This pinion takes the torque of a brass wheel and passes it on at 3.5 to 1. Measure from the top of the wheel's hub, z = 0. The hub has a 3.0 mm bore, 1.9 mm long, and the pinion must carry it with no other link. Both turn on a fixed, hardened 2 mm pin. The driven wheel is hardened steel, module 0.4, 35 teeth, 20°, shift -0.4, at 9.0 mm centres, from z 1.6 to 3.6. A fixed seat lies below at z -1.95 and another above at z 4.1; the pinion runs between them. Stall torque is 0.112 N m, and at full speed it makes 770 rpm, greased, in damp air. Quantity: 15,000 a year.

With 35 teeth on the wheel, 3.5:1 makes this a 10-tooth pinion. A shift of +0.4 all but avoids undercut and suits the wheel's -0.4.

At stall the mesh carries 0.112 N m / 2 mm = 56 N before losses, on 2 mm of face. That is about 1,400 MPa on the flanks, so it has to be hardened steel. I turn it from 42CrMo4 bar, hob it, harden it and grind it. Blackening, oil and the grease guard it from rust.

A spigot of 3.03 mm, 1.9 long, is pressed into the wheel with 0.03 mm of interference. It is smaller than the 3.32 mm root circle, so the hob runs out over it. The bore is 2.03 mm, for 0.03 mm of running play, and leaves 0.5 mm of wall in the spigot.

The teeth are 3.9 mm long. They cover the whole wheel and stop 0.2 mm below the upper seat, so the gear can't climb.

The part in build123d (millimetres):

```python
"""Second pinion."""

from collections import namedtuple
from math import acos, cos, degrees, radians, sin, tan
from build123d import *

Gear = namedtuple("Gear", "module teeth shift backlash angle", defaults=[20])
SHIFT = 0.4
PINION_PLAY = 0.02
PINION_2 = Gear(0.4, 10, SHIFT, PINION_PLAY)


def tip_d(gear):
    return gear.module * (gear.teeth + 2 + 2 * gear.shift)


def root_d(gear):
    return gear.module * (gear.teeth - 2.5 + 2 * gear.shift)


GEAR_EDGE = 0.15
PRESS = 0.03
RUN = 0.03
PIN_D = 2
PINION_2_H = 3.9
SPIGOT_2_D = 3
SPIGOT_2_H = 1.9
LAND_D = 3
ON = (Align.CENTER, Align.CENTER, Align.MIN)
UNDER = (Align.CENTER, Align.CENTER, Align.MAX)


def level(z):
    return Plane.XY.offset(z)


def teeth(gear, z=0, grow=0):
    """Involute outline at height z, with a tooth on +x; grow widens it all round for a socket."""
    pitch_r, angle = gear.module * gear.teeth / 2, radians(gear.angle)
    base_r, root_r, tip_r = pitch_r * cos(angle), root_d(gear) / 2 + grow, tip_d(gear) / 2 + grow
    thickness = gear.module * (radians(90) + 2 * gear.shift * tan(angle)) - gear.backlash + 2 * grow

    def half_angle(r):
        roll = acos(min(base_r / r, 1))
        return degrees(thickness / (2 * pitch_r) + tan(angle) - angle - tan(roll) + roll)

    def point(r, turn):
        return r * cos(radians(turn)), r * sin(radians(turn))

    flank = [root_r + (tip_r - root_r) * k / 5 for k in range(6)]
    step = 360 / gear.teeth
    rising = [point(r, -half_angle(r)) for r in flank]
    falling = [point(r, half_angle(r)) for r in reversed(flank)]
    with BuildLine() as tooth:
        Spline(rising)
        ThreePointArc(rising[-1], point(tip_r, 0), falling[0])
        Spline(falling)
        ThreePointArc(falling[-1], point(root_r, step / 2), point(root_r, step - half_angle(root_r)))
    with BuildSketch(level(z)) as outline:
        make_face([edge.rotate(Axis.Z, k * step) for k in range(gear.teeth) for edge in tooth.edges()])
    return outline.sketch


gear = PINION_2
high = PINION_2_H
spigot_d = SPIGOT_2_D + PRESS
spigot_h = SPIGOT_2_H
land_h = 0.0

with BuildPart() as blank:
    Cylinder(spigot_d / 2, spigot_h, align=UNDER)
    chamfer(blank.edges().group_by(Axis.Z)[0], GEAR_EDGE)
    extrude(teeth(gear), high)
    if land_h:
        Cylinder(LAND_D / 2, high + land_h, align=ON)
    Hole((PIN_D + RUN) / 2)

result = blank.part
```
